An infrared sensor tells a forging robot whether a glowing billet lies between its jaws. This part aims the sensor and keeps the heat off its body and lead.

- Datum: midway between two M4 threads, 44 mm apart, on the gripper's front face. That face ends 7 mm below them.
- The billet's centre lies 115 mm ahead of the face and 117 mm below the datum, at about 1,200 °C.
- The sensor has an M18 nose, a nut 24 mm across flats, and a body 22 mm across that reaches 28 mm back from its seat. Body and lead stand 180 °C.
- A guard hoop's legs pass 39 mm to the left of the datum and 70 mm to the right.
- The weight of the sensor is 70 g; the arm moves fast.
- 500 a year, among scale and spray.

Aim sets the shape. The sheet hangs down from its two screws and is bent back by 35° just under the gripper's edge. The seat then lies 12 mm behind the face and 27.5 mm below the datum. From there the billet's centre is 127 mm forward and 90 mm down, which is 35°.

Bending back also puts the sheet between billet and sensor. Only the nose looks through, in an 18.5 mm hole, and the leg of 70 × 40 mm shades the body behind it. The width leaves 4 mm to the nearer leg of the hoop.

Stainless sheet needs no coating that the heat could burn off, and 2 mm is stiff enough for 70 g. The blank is cut by laser with all its holes, bent once and tumbled, and its lower corners are well rounded.

The model, in CadQuery:

```python
"""Sensor bracket. x runs to the right, y forward and z up; the datum, midway between the two threads on the gripper's front face, lies at (2, 15, -111)."""

import math
import cadquery as cq

CLEAR = {3: 3.4, 4: 4.5, 5: 5.5, 6: 6.6, 8: 9, 10: 11, 12: 13.5, 16: 18, 20: 22}
GRIP_T = 15
HOOP_Z = -111
SHIELD_X, SHIELD_Z, SHIELD_T, SHIELD_L, SENSOR_TILT = (-33, 37), (-104, -121), 2, 40, 35
SENSOR_X = 2
SENSOR_DOWN = 20
SENSOR_D = 18

SENSOR_SCREWS = [(SENSOR_X + u, HOOP_Z) for u in (-22, 22)]

(left, right), (top, knee), t = SHIELD_X, SHIELD_Z, SHIELD_T
tilt = math.radians(SENSOR_TILT)


def tilted(y, z):
    """The (y, z) of a point given in the tilted leaf's frame, whose origin is on the axis of the bend."""
    return (GRIP_T - t + y * math.cos(tilt) + z * math.sin(tilt),
            knee - y * math.sin(tilt) + z * math.cos(tilt))


SENSOR_SEAT = cq.Plane(
    origin=(SENSOR_X, *tilted(t, -SENSOR_DOWN)),
    xDir=(1, 0, 0),
    normal=(0, math.cos(tilt), -math.sin(tilt)),
)

# bent sheet, drawn from the side
shield = (
    cq.Workplane("YZ", origin=(left, 0, 0))
    .moveTo(GRIP_T, top)
    .lineTo(GRIP_T, knee)
    .tangentArcPoint(tilted(t, 0), relative=False)
    .lineTo(*tilted(t, -SHIELD_L))
    .lineTo(*tilted(2 * t, -SHIELD_L))
    .lineTo(*tilted(2 * t, 0))
    .tangentArcPoint((GRIP_T + t, knee), relative=False)
    .lineTo(GRIP_T + t, top)
    .close()
    .extrude(right - left)
)

# rounded corners
shield = shield.faces(">Z").edges("not |X").fillet(3)
shield = shield.faces("<Z").edges("not |X").fillet(8)

sensor = cq.Workplane(SENSOR_SEAT).circle((SENSOR_D + 0.5) / 2).extrude(t)
screws = (
    cq.Workplane("XZ", origin=(0, GRIP_T + t, 0))
    .pushPoints(SENSOR_SCREWS)
    .circle(CLEAR[4] / 2)
    .extrude(t)
)

result = shield.cut(sensor).cut(screws)
```
